Design the hub of the one driven wheel of a child's tricycle. It passes the axle's torque into the spokes: 16 Nm at worst, together with 250 N of wheel load.

The wheel's centre plane is zero. The axle is a straight 14 mm bar with a 5 mm cross hole 34 mm inboard. Outboard, a retaining cap has its face at 30 mm. Inboard, the axle is free to 95 mm.

Ten 4 mm steel wire spokes start in the centre plane, evenly spaced on a rim bed of 163 mm radius. They lean 8.6° alternately inboard and outboard. They must be fixed in the hub so that they carry bending as well as pull. The rim is 14 mm wide, and a punch has to reach the cross hole past it. Volume is 300 a year.

Spokes that lean 8.6° from a 163 mm bed meet an 18 mm radius at (163 − 18) × tan 8.6° = 22 mm from the centre plane. So the hub has two collars, 36 mm in diameter and 10 mm wide, centred there, with five spokes in each. The holes are 4.1 mm wide, for a thin film of braze, and 8 mm deep, which leaves about 3 mm of steel to the bore.

The bore is 14 mm, a push fit, so the wheel does not rock on its pin. A 24 mm boss stands 14 mm out of the inboard collar and takes a 5 mm spring pin at 34 mm, clear of spokes and rim. Its 5 mm walls see 16,000 / 19 / 25 = 34 MPa.

The outboard end stops at 29.5 mm, 0.5 mm from the cap. Between the collars the barrel narrows to 20 mm. The hub is turned from mild steel, and its bore is reamed after brazing, when the heat has done its work.

The part in CadQuery (millimetres):

```python
"""Driven hub. Reamed to a push fit on the axle, and pinned through its long boss."""

import cadquery as cq


class REAR:
    r = 175
    tyre, wire = 12, 4  # diameters of tyre and spoke
    spokes = 10
    collar = 22  # from the wheel's middle
    boss = 2.5  # beyond the collar


SPOKE_PLAY = 0.1
SPOKE_DRILL = 8
COLLAR_D, COLLAR_W, COLLAR_EDGE = 36, 10, 2.5
BARREL_D, WAIST_D, BARREL_FILLET = 24, 20, 3
DRIVE_BOSS = 14  # the driven hub has a long inner boss for its pin
AXLE_D = 14
DRIVE_PIN_D, DRIVE_PIN_Z = 5, REAR.collar + (COLLAR_W + DRIVE_BOSS) / 2  # ISO 8752, clear of spokes and rim


def bed_r(wheel):
    return wheel.r - wheel.tyre


def hub_section(wheel, bore, boss):
    """(r, z): a waisted barrel between two collars."""
    inner = wheel.collar - COLLAR_W / 2
    outer = wheel.collar + COLLAR_W / 2
    bottom, top = -outer - wheel.boss, outer + boss
    return (
        cq.Sketch()
        .segment((bore / 2, bottom), (BARREL_D / 2, bottom))
        .segment((BARREL_D / 2, -outer))
        .segment((COLLAR_D / 2, -outer))
        .segment((COLLAR_D / 2, -inner))
        .segment((BARREL_D / 2, -inner))
        .arc((BARREL_D / 2, -inner), (WAIST_D / 2, 0), (BARREL_D / 2, inner))
        .segment((BARREL_D / 2, inner), (COLLAR_D / 2, inner))
        .segment((COLLAR_D / 2, outer))
        .segment((BARREL_D / 2, outer))
        .segment((BARREL_D / 2, top))
        .segment((bore / 2, top))
        .close()
        .assemble()
        .vertices(">X")
        .fillet(COLLAR_EDGE)
        .reset()
        .vertices(cq.selectors.BoxSelector(
            (BARREL_D / 2 - 0.01, -wheel.collar, -1), (BARREL_D / 2 + 0.01, wheel.collar, 1)))
        .fillet(BARREL_FILLET)
        .reset()
    )


def hub(wheel, bore, boss):
    """boss: how far the barrel stands out of the upper collar."""
    barrel = (
        cq.Workplane("XZ")
        .placeSketch(hub_section(wheel, bore, boss))
        .revolve(360, (0, 0, 0), (0, 1, 0))
    )
    # the spokes take the two collars in turn
    run = bed_r(wheel) - COLLAR_D / 2
    for k in range(wheel.spokes):
        z = wheel.collar * (-1) ** k
        mouth = cq.Plane(origin=(COLLAR_D / 2, 0, z), xDir=(0, 1, 0), normal=(run, 0, -z))
        drill = (
            cq.Workplane(mouth)
            .circle((wheel.wire + SPOKE_PLAY) / 2)
            .extrude(SPOKE_DRILL, both=True)
            .rotate((0, 0, 0), (0, 0, 1), 360 * k / wheel.spokes)
        )
        barrel = barrel.cut(drill)
    return barrel


pin_hole = (
    cq.Workplane("YZ")
    .center(0, DRIVE_PIN_Z)
    .circle(DRIVE_PIN_D / 2)
    .extrude(BARREL_D, both=True)
)

result = hub(REAR, AXLE_D, DRIVE_BOSS).cut(pin_hole)
```
